Behind a rover's tow eye, a piece inside the hull has to lead the pull from the thin rear panel into the floor; two are needed a year. Taking the corner of the panel's inner face and the floor's upper face as datum, at the middle of the width, the eye pulls rearward with 1,000 N at 31.5 mm up, is held by two M8 bolts 64 mm up and 20 mm each side, and bears on the panel up to 79 mm; two more M8 bolts come up through the floor, 44 mm forward and 20 mm each side. Rivet heads 7 mm across and 2.4 mm high stand on the panel 8 mm up, at the middle and 30 mm each side, and electrical units leave room for 40 mm each side and 65 mm forward.

The pull has to turn a corner from panel to floor, and a bent strip does that in one piece. It is 5 mm S235, 70 mm wide, laser-cut, bent once and zinc plated.

The eye pries on its bolts. At their row the bending is 1,000 N x (64 - 31.5) = 32.5 N m. Two 9 mm holes leave 52 mm of width, so the section is 52 x 25 / 6 = 217 mm3 and the stress 150 MPa, against a yield of 235 MPa. This counts no help from the panel.

The inside bend radius is 20 mm. The outer curve then stands 6.7 mm off the panel at the rivets' height and clears their heads; a tight bend would sit on them. The upright leg rises 79 mm, as high as the eye bears. The floor leg ends 57 mm forward, 13 mm past its bolts.

CAD program (FreeCAD, mm):

```python
"""Tow backing. Takes the pull from the rear panel into the floor; its wide bend clears the rivets."""

import math

import FreeCAD as App
import Part
from FreeCAD import Vector

HULL_L = 800
HULL_Z = 100
SHEET = 3
ANGLE_T = 3
FLOOR_Z = HULL_Z + ANGLE_T + SHEET
PANEL_OUT = HULL_L / 2 - ANGLE_T
PANEL_IN = PANEL_OUT - SHEET
CLEAR = {3: 3.4, 4: 4.5, 5: 5.5, 6: 6.6, 8: 9, 10: 11}
TOW_T, TOW_W, TOW_Z, TOW_BOLTS, TOW_BOLT_Z, TOW_FLOOR_Y = 5, 70, 135, (-20, 20), 170, 350
TOW_RISE = 50
BACKING_BEND = 20
UP = Vector(0, 0, 1)
LEFT = Vector(1, 0, 0)


start, end = BACKING_BEND + TOW_T, PANEL_IN - TOW_FLOOR_Y + 13
height = TOW_Z + TOW_RISE - FLOOR_Z
side = -TOW_W / 2


def bend(radius):
    """A quarter arc from the floor plate up to the flange, about the centre of the bend."""
    middle = start - radius * math.sqrt(0.5)
    return Part.Arc(
        Vector(start, side, start - radius),
        Vector(middle, side, middle),
        Vector(start - radius, side, start),
    ).toShape()


outer = bend(BACKING_BEND + TOW_T)
inner = bend(BACKING_BEND)
flange = Part.makePolygon([
    Vector(0, side, start),
    Vector(0, side, height),
    Vector(TOW_T, side, height),
    Vector(TOW_T, side, start),
])
plate = Part.makePolygon([
    Vector(start, side, TOW_T),
    Vector(end, side, TOW_T),
    Vector(end, side, 0),
    Vector(start, side, 0),
])
profile = Part.Wire([outer] + flange.Edges + [inner] + plate.Edges)
backing = Part.Face(profile).extrude(Vector(0, TOW_W, 0))

holes = []
for y in TOW_BOLTS:
    holes.append(Part.makeCylinder(CLEAR[8] / 2, TOW_T + 2, Vector(PANEL_IN - TOW_FLOOR_Y, y, -1), UP))
    holes.append(Part.makeCylinder(CLEAR[8] / 2, TOW_T + 2, Vector(-1, y, TOW_BOLT_Z - FLOOR_Z), LEFT))
backing = backing.cut(holes)

result = backing
Part.show(result)
```
